This flange holds a window down in a vacuum lid and is the base for a lamp house above it.

Datum: beam axis and the lid's top face, z = 0.
- Lid: four M5 threads, 13 mm deep, on a 132 circle at 45°.
- Glass: 60 mm across, top at z = −0.5; no metal may touch it.
- On the glass lies a rubber O-ring, 47 bore x 5 cord. Squeeze it by 24%, and keep it from falling out while the flange is lowered.
- A flat plate, 120 wide, lies on the flange and reaches over the lid screws. It is held by M5 screws at (±53, ±38.5) that reach 11.4 mm below its underside.
- That plate also passes over a neighbour 8 mm high; leave at least 5 mm there.
- A 32 mm beam passes down the axis.

The O-ring pushes up with 900 N. Stay within 80 mm of the axis. 200 a year, indoors, 15 to 60 °C.

Turned from 6061-T6, then drilled and tapped. The recess and the seating face are cut in one chucking, so the glass is pressed evenly.

The recess is 3.3 deep. With the glass 0.5 below the lid, the cord gets 3.8 of height, which is 24% squeeze. Its diameter of 56.6 is 0.4 less than the O-ring's outside, so the rubber grips and stays in while the flange is lowered.

The flange is 15 thick. The upper plate's screws take 11.4 of thread and end 3.6 short of the lid, and that plate clears the neighbour by 7. Lid screws sit in counterbores 10 wide and 5.5 deep, so their 5 mm heads lie below the plate. The O-ring loads each with only 900/4 = 225 N.

An outside of 152 leaves 5 mm of metal beyond the counterbores. The 40 opening clears the beam by 4 all round.

The part in CadQuery (millimetres):

```python
"""Large flange."""

from math import cos, radians, sin
import cadquery as cq

CLEAR = {2: 2.4, 2.5: 2.9, 3: 3.4, 4: 4.5, 5: 5.5, 6: 6.6}


def four(x, y):
    return [(-x, -y), (x, -y), (x, y), (-x, y)]


def circle_of(pcd, count, start):
    angles = [radians(start + 360 * i / count) for i in range(count)]
    return [(pcd / 2 * cos(a), pcd / 2 * sin(a)) for a in angles]


class LARGE:
    d, t, edge, aperture = 152, 15, 1, 40
    cushion, m, screws, sink_d, sink_h = 47, 5, circle_of(132, 4, 45), 10, 5.5


CUSHION_CORD = 5
SQUEEZE = 0.24
CUSHION_H = CUSHION_CORD * (1 - SQUEEZE)
GLASS_SUNK = 0.5
RECESS_H, FLANGE_LIP, UNDERCUT = CUSHION_H - GLASS_SUNK, 1.7, 1
CUSHION_GRIP = 0.4  # keeps the cushion in its flange while that is lowered
ADAPTER_SCREWS = four(53, 38.5)


def recess_d(port):
    return port.cushion + 2 * CUSHION_CORD - CUSHION_GRIP


port = LARGE
taps = ADAPTER_SCREWS
m = 5

undercut = cq.Workplane("XY").circle(port.aperture / 2 + UNDERCUT).extrude(port.t - FLANGE_LIP)
recess = cq.Workplane("XY").circle(recess_d(port) / 2).extrude(RECESS_H)

result = (
    cq.Workplane("XY")
    .circle(port.d / 2)
    .extrude(port.t)
    .faces(">Z")
    .edges()
    .chamfer(port.edge)
    .faces(">Z")
    .workplane(origin=(0, 0, 0))
    .hole(port.aperture)
    .cut(undercut)
    .cut(recess)
    .faces(">Z")
    .workplane(origin=(0, 0, 0))
    .pushPoints(port.screws)
    .cboreHole(CLEAR[port.m], port.sink_d, port.sink_h)
    .faces(">Z")
    .workplane(origin=(0, 0, 0))
    .pushPoints(taps)
    .hole(m)
)
```
